Three air ports open in a flat plastic face inside a toy's hand valve. This part rides in the lever and decides which of them connect. Angles are measured about the lever's pivot, from the middle port.

- The ports lie on a 5.4 mm radius at −54°, 0° and +54°, with mouths of 1.3 mm. The middle one is the supply; the outer ones lead to a cylinder.
- Lever centred: both outer ports are shut. Lever thrown 30° either way: the supply joins one outer port, and the other opens to the air in the case.
- The lever's recess is a ring sector from 3.7 to 7.1 mm radius, reaching 71° each way. Its floor is 2.7 mm from the port face.
- Pressure is 2 bar, at most 3. The face is greased, and a finger must move the lever easily.
- One goes into each valve, 200,000 a year.

Sealing on a plain moulded face calls for something soft, so the slide is pressed in nitrile rubber. It is 3.0 mm thick in 2.7 mm of room, and the 0.3 mm squeeze, 10%, presses it on the ports. It is 2.9 mm wide in a 3.4 mm recess, which gives it room to bulge.

A curved pocket, 1.2 mm wide and 1.5 mm deep, reaches 37° each way. Thrown 30°, it spans −7° to +67° and covers the supply and one outer port. The slide itself reaches 70°, so its other end then stops at 40° and leaves the port at 54° open.

Centred, each outer port faces a blind 1.4 mm hollow, and the rubber round it seals. About 0.9 mm of land parts hollow and pocket. At 3 bar the air in the pocket lifts with only 8.4 mm² × 0.3 = 2.5 N.

The upper outside edges have 0.2 mm chamfers, so that they slide over the ports without catching.

CAD program (CadQuery, mm):

```python
"""Valve slide. Centred, a ring at each end shuts the outer ports; thrown, its pocket joins the supply to one and the other lies open."""

from math import cos, radians, sin
import cadquery as cq

PLAY = 0.1  # added to the radius of the two blind hollows
AIR_D = 1.2
PORT_R, PORT_ANGLE = 5.4, 54
SLIDE_W = 2.9
SLIDE_ANGLE = 70
SLIDE_T = 3.0
POCKET_ANGLE = 37
POCKET_H = 1.5
SLIDE_CHAMFER = 0.2


def polar(radius, angle):
    return radius * cos(radians(angle)), radius * sin(radians(angle))


PORTS = [polar(PORT_R, -90 + angle) for angle in (-PORT_ANGLE, 0, PORT_ANGLE)]  # rear, supply, front


def fan(inner, outer, angle, z=0):
    """Part of a ring that reaches that angle to each side of -Y."""
    return (
        cq.Workplane("XY", origin=(0, 0, z))
        .moveTo(*polar(inner, -90 - angle))
        .threePointArc(polar(inner, -90), polar(inner, -90 + angle))
        .lineTo(*polar(outer, -90 + angle))
        .threePointArc(polar(outer, -90), polar(outer, -90 - angle))
        .close()
    )


piece = (
    fan(PORT_R - SLIDE_W / 2, PORT_R + SLIDE_W / 2, SLIDE_ANGLE)
    .extrude(SLIDE_T)
    .faces(">Z")
    .edges()
    .chamfer(SLIDE_CHAMFER)
)
pocket = fan(PORT_R - AIR_D / 2, PORT_R + AIR_D / 2, POCKET_ANGLE, SLIDE_T).extrude(-POCKET_H)
hollows = (
    cq.Workplane("XY", origin=(0, 0, SLIDE_T))
    .pushPoints([PORTS[0], PORTS[-1]])
    .circle(AIR_D / 2 + PLAY)
    .extrude(-POCKET_H)
)

result = piece.cut(pocket).cut(hollows)
```
